On the pivot of a pair of grass shears, a coil spring presses the moving blade down, and this part passes the force from the spring to the blade while turning with it. The datum is the pivot's centre on the blade's upper face: the spring is 15 mm outside and 11.8 mm inside and gives up to 79 N; the pivot stud has an 11.4 mm collar just above the blade that must stay free; and 11.5 mm behind, the 1.9 mm blade and a 1.6 mm slide pad beneath it have 4.3 mm holes in line, by which the pad must be kept from turning, with a fixed steel face directly under the pad. A rod's end rises from the blade 12 mm to the right; the place is wet and full of clippings, and the yearly need is 100,000.

Moulded acetal, in a UV-stabilised grade, suits a part that lies wet between spring and blade: it neither rusts nor scores the steel. The load is light, 79 / 67 mm² = 1.2 MPa under the coil.

The shoe is a 3 mm plate with a round seat 15.4 mm across and 2 mm deep, which keeps the spring centred. The 1 mm floor rests flat on the blade, so it works in compression only. An 11.7 mm hole in the middle clears the stud's collar.

One peg does the keying for two parts. It is 4 mm thick and 3 mm long, so it passes through the blade and 1.1 mm into the slide pad, and ends 0.5 mm above the steel face below.

The plate's right side ends about 9 mm from the pivot, clear of the rod. The top edges are rounded by 0.7 mm. Nothing is undercut, so the mould simply parts at the sole.

The model, in OpenSCAD:

```openscad
// Shoe.

$fn = 96;

BLADE = 1.9;
PLAY = 0.2;
END_PLAY = 0.3;
LIFT = 1.6;
COLLAR = [11.4, 1.2];
SHOE_PEG = 4;  // keys shoe and slide pad to the blade
SHOE_PEG_AT = [0, 11.5];
SHOE_T = 3;
SHOE_SEAT = 2;
SHOE_OUTLINE = [[9, -9, 8.8], [9, 17.3, 6], [-9.4, 17.3, 2], [-8.8, -9, 8.8]];  // x, y, corner radius
SHOE_EDGE = 0.7;  // fillet round the top
PRESSURE_SPRING_D = 15;
eps = 0.01;

function unit(v) = v / norm(v);
function corner(i) = let (c = SHOE_OUTLINE[i % len(SHOE_OUTLINE)]) [c[0], c[1]];

// centre of the arc that touches both sides at corner i
function arc_centre(i) =
    let (
        p = corner(i),
        u = unit(corner(i + 1) - p),
        v = unit(corner(i + len(SHOE_OUTLINE) - 1) - p)
    )
    p + SHOE_OUTLINE[i][2] * (u + v) / abs(cross(u, v));

// disc with a rounded top edge
module rounded_disc(r, h, edge) {
    steps = 24;
    rotate_extrude()
        polygon(concat(
            [[0, 0], [r, 0]],
            [for (i = [0 : steps])
                let (a = 90 * i / steps)
                [r - edge + edge * cos(a), h - edge + edge * sin(a)]],
            [[0, h]]
        ));
}

module body() {
    hull()
        for (i = [0 : len(SHOE_OUTLINE) - 1])
            translate(arc_centre(i))
                rounded_disc(SHOE_OUTLINE[i][2], SHOE_T, SHOE_EDGE);
}

module shoe() {
    difference() {
        body();
        translate([0, 0, -eps])
            cylinder(d = COLLAR[0] + END_PLAY, h = SHOE_T + 2 * eps);
        translate([0, 0, SHOE_T - SHOE_SEAT])
            cylinder(d = PRESSURE_SPRING_D + 2 * PLAY, h = SHOE_SEAT + eps);
    }
}

module peg() {
    length = BLADE + LIFT - 0.5;
    translate([SHOE_PEG_AT[0], SHOE_PEG_AT[1], -length])
        cylinder(d = SHOE_PEG, h = length + eps);
}

union() {
    shoe();
    peg();
}
```
